A robot's cables rise through the middle of a greased, hollow reducer. This part keeps grease and cables apart. It stands still while a gear sleeve and a seal turn round it.

Measure z from the reducer's fixed output face, into the reducer. In that face is a recess, 100 H7 and 6 deep, with four M5 threads on a radius of 43 at 45°. The base that is bolted to the face has an opening of about 120 there. Behind the recess the bore is 76, with no chamfer at its mouth. From z = 101 to 170 a gear sleeve of 73 bore spins round the part at 635 rpm. A lip seal for a 70 mm shaft sits at z = 172 to 182 and turns at up to 16 rpm; it is lowered over the part's free end. Above z = 193 another part turns.

A plastic liner made for a 60 mm bore is pressed in from the free end, until its collar, 66 across and 3 thick, lies on that end. Grease pressure reaches 0.4 bar. We build 150 a year.

The seal's track decides the material: it has to be hard, smooth and round. C45, turned from hollow bar, can be hardened and ground just there, from z = 139 to 184.

The tube is 188 long, which leaves 5 mm under the turning part: 3 for the liner's collar and 2 of air. With a 60 bore and a 70 track the wall is 5 mm. Below the track the outside is 70.8, so the spinning sleeve clears it by 1.1 mm all round.

A flange, 6 thick, fills the recess and centres the tube, and four M5 hold it; their heads stand 5 mm out of the face, in the base's opening. Grease could still creep along the 76 bore. A collar of 75.85 therefore carries a groove 2.5 wide for an O-ring of 2 mm cord, which the bore squeezes by a fifth. Before that the ring stands 0.4 mm proud of the bore all round, and the bore's sharp mouth can cut it as the tube goes in. So the reducer's maker is asked for a chamfer of 20° at that mouth, from 77.2 down to 76, turned along with the recess and with its edges rounded. It begins 0.2 mm outside the ring all round and ends 1.65 mm under the recess, well short of the ring's seat at z = 10. The reducer doesn't have this chamfer yet, and no tube should go in before it does.

The free end tapers by 1.5 mm over the last 4, so that the seal's lip slides on without being cut. Both mouths of the bore are chamfered by 1.5.

The model, in FreeCAD:

```python
"""Cable tube 1."""

import math
import FreeCAD as App
import Part
from FreeCAD import Vector

SQUEEZE = 0.2  # of O-rings and gaskets
REDUCER_BORE = 76
SEAL_D = 70
TUBE_BORE, TUBE_FLANGE, TUBE_CIRCLE, TUBE_L = 60, 100, 43, 188
TUBE_FLANGE_T, TUBE_M_CLEAR, TRACK_L, TRACK_STEP = 6, 5.5, 50, 0.4
TUBE_COLLAR_Z, TUBE_COLLAR_PLAY, TUBE_GROOVE_Z, TUBE_GROOVE_W, TUBE_CORD = 17, 0.15, 10, 2.5, 2  # the collar whose O-ring seals in the carrier's bore
PILOT_PLAY = 0.03


def polar(r, *angles):
    return [(r * math.cos(math.radians(a)), r * math.sin(math.radians(a))) for a in angles]


def spaced(count, first=0.0):
    return [first + k * 360 / count for k in range(count)]


def turned(*profile):
    """The solid that a profile of (r, z) sweeps about z."""
    points = [Vector(r, 0, z) for r, z in profile]
    face = Part.Face(Part.makePolygon(points + points[:1]))
    return face.revolve(Vector(0, 0, 0), Vector(0, 0, 1), 360)


# Radius of the collar, and of the floor of its groove.
collar = (REDUCER_BORE - TUBE_COLLAR_PLAY) / 2
floor = REDUCER_BORE / 2 - TUBE_CORD * (1 - SQUEEZE)
low, high = TUBE_GROOVE_Z, TUBE_GROOVE_Z + TUBE_GROOVE_W
bore, r, flange, end = TUBE_BORE / 2, SEAL_D / 2, (TUBE_FLANGE - PILOT_PLAY) / 2, TUBE_L

tube = turned(
    (bore + 1.5, 0), (flange, 0), (flange, TUBE_FLANGE_T - 0.5), (flange - 0.5, TUBE_FLANGE_T),
    (collar, TUBE_FLANGE_T), (collar, low), (floor, low), (floor, high), (collar, high),
    (collar, TUBE_COLLAR_Z), (r + TRACK_STEP, TUBE_COLLAR_Z + 4), (r + TRACK_STEP, end - TRACK_L),
    (r + TRACK_STEP / 3, end - TRACK_L + 1), (r, end - TRACK_L + 1),
    (r, end - 4), (r - 1.5, end), (bore + 1.5, end), (bore, end - 1.5), (bore, 1.5),
)
screws = [Part.makeCylinder(TUBE_M_CLEAR / 2, TUBE_FLANGE_T + 1, Vector(x, y, 0))
          for x, y in polar(TUBE_CIRCLE, *spaced(4, 45))]

result = tube.cut(screws)
Part.show(result)
```
